- Seals the gap round a service door in a generator set's sound-lined canopy, against rain and noise.
- The door is a folded steel tray, 790 wide and 882 mm high. Its back edge is a rim 10 mm wide. The rim's top and bottom strips stop 30 mm short of the door's sides, so each corner has a gap.
- With the door shut, the frame's flat lip lies 6 mm behind that rim. It reaches at least 16 mm inward from the door's edges, on all four sides.
- Door and frame are folded and welded sheet, so the 6 mm will vary.
- The door is latched by hand and opened for daily checks.
- Outdoors, from frost to 40 °C, with a warm engine inside.
- 3,000 a year, two to a set.

What varies here is the gap, so the seal has to be soft and thicker than the gap. Sponge 8 mm thick is squeezed to 6, a quarter of its height. It still touches where the frame stands up to 2 mm too far away.

The band is 12 mm wide. That covers the 10 mm rim and stays at least 4 mm inside the lip's edge, so the lip presses it over the rim's whole width.

I cut it as one closed frame, 790 x 882 mm outside, from self-adhesive sheet. Four strips would need a butt joint at each corner, just where the door's rim is interrupted for 20 mm; rain and sound would find those joints. The frame bridges the gaps, and its outline shows the fitter where it goes. The price is an offcut of 766 x 858 mm from the middle of every piece.

The adhesive back needs no clips or holes in the door.

The model, in build123d:

```python
"""Engine door seal."""

from build123d import *

CUT = Mode.SUBTRACT
REBATE = 26
DOOR_HALF = 441
DOOR_DEPTH = 20
DOOR_GAP = 1
DOOR_SEAL = 12
SEAL_FREE = 8
ENGINE_DOOR = 790


def facing(y):
    """The sketch plane (x, z) at y; it extrudes toward -y."""
    return Plane.XZ.offset(-y)


width = ENGINE_DOOR

with BuildPart() as seal:
    with BuildSketch(facing((REBATE + DOOR_DEPTH) / 2)):
        with Locations((-DOOR_GAP - width / 2, 0)):
            RectangleRounded(width, 2 * DOOR_HALF, 3)
            RectangleRounded(width - 2 * DOOR_SEAL, 2 * DOOR_HALF - 2 * DOOR_SEAL, 2, mode=CUT)
    extrude(amount=SEAL_FREE / 2, both=True)

result = seal.part
```
